Filament spools in a 3D printer turn on fixed horizontal spindles. This part holds a spool on its spindle, carries the spool's outer end, and comes off by hand at every change of spool.

- Spindle: 16 mm in diameter, ending in a shoulder. From the shoulder an M12 stud stands out 20 mm; its first 4 mm have no thread.
- Spool: plastic, bore 52 mm, width 70 mm, 1.2 kg when full. Its outer face lies 4.5 mm beyond the shoulder. It must turn freely, with about 0.5 mm of end play at this face.
- Load: half the spool's weight, 6 N. The spool turns slowly as filament is drawn off.
- Room: a door closes 36 mm beyond the shoulder.
- Surroundings: dry air up to 60 °C; no grease near the filament.
- 800 are needed a year.

One piece serves as bearing, retainer and hand nut, so nothing else is left loose when a spool is changed. It is turned from acetal bar, which slides on the spool's plastic bore without grease.

- **Spigot, 51.6 mm across and 5 mm long:** it carries the spool with 0.4 mm of play in the bore. A 1.5 mm chamfer leads it in.
- **Flange, 55 mm:** it overlaps the bore by 1.5 mm all round, so the spool cannot slide off.
- **Stop:** the spigot's end runs up against the spindle's shoulder. That puts the flange 5 mm beyond the shoulder, 0.5 mm clear of the spool, however hard the nut is tightened.
- **Grip:** a 28 mm head stands 12 mm proud of the flange for the fingers. It ends 16 mm beyond the flange's face and 15 mm short of the door.

The M12 thread runs right through the 21 mm length and covers the whole stud. Flange, head and thread are made in one chucking, the spigot in a second.

The part in CadQuery (millimetres):

```python
"""Spool nut. The flange's face toward the spool lies on z = 0, 5 mm beyond the spindle's shoulder; +z points to the door."""

import cadquery as cq

SPOOL_BORE = 52
SPINDLE_THREAD = 12
SPOOL_NUT_L = 16
SPOOL_FLANGE = 55
SPIGOT = (SPOOL_BORE - 0.4, 5)


def solid_of(profile):
    """The round piece about z between the axis and an outside profile of (diameter, z) points."""
    points = [(0, profile[0][1]), *[(d / 2, z) for d, z in profile], (0, profile[-1][1])]
    return cq.Workplane("XZ").polyline(points).close().revolve(360, (0, 0, 0), (0, 1, 0))


SPOOL_NUT = [(25, SPOOL_NUT_L), (28, SPOOL_NUT_L - 1.5), (28, 4), (SPOOL_FLANGE - 2, 4), (SPOOL_FLANGE, 3), (SPOOL_FLANGE, 0)]
NUT_SPIGOT = [(SPIGOT[0] - 3, -SPIGOT[1]), (SPIGOT[0], 1.5 - SPIGOT[1]), (SPIGOT[0], 0)]

nut = solid_of(SPOOL_NUT + NUT_SPIGOT[::-1]).faces(">Z").workplane(origin=(0, 0, 0)).hole(SPINDLE_THREAD)

result = nut
```
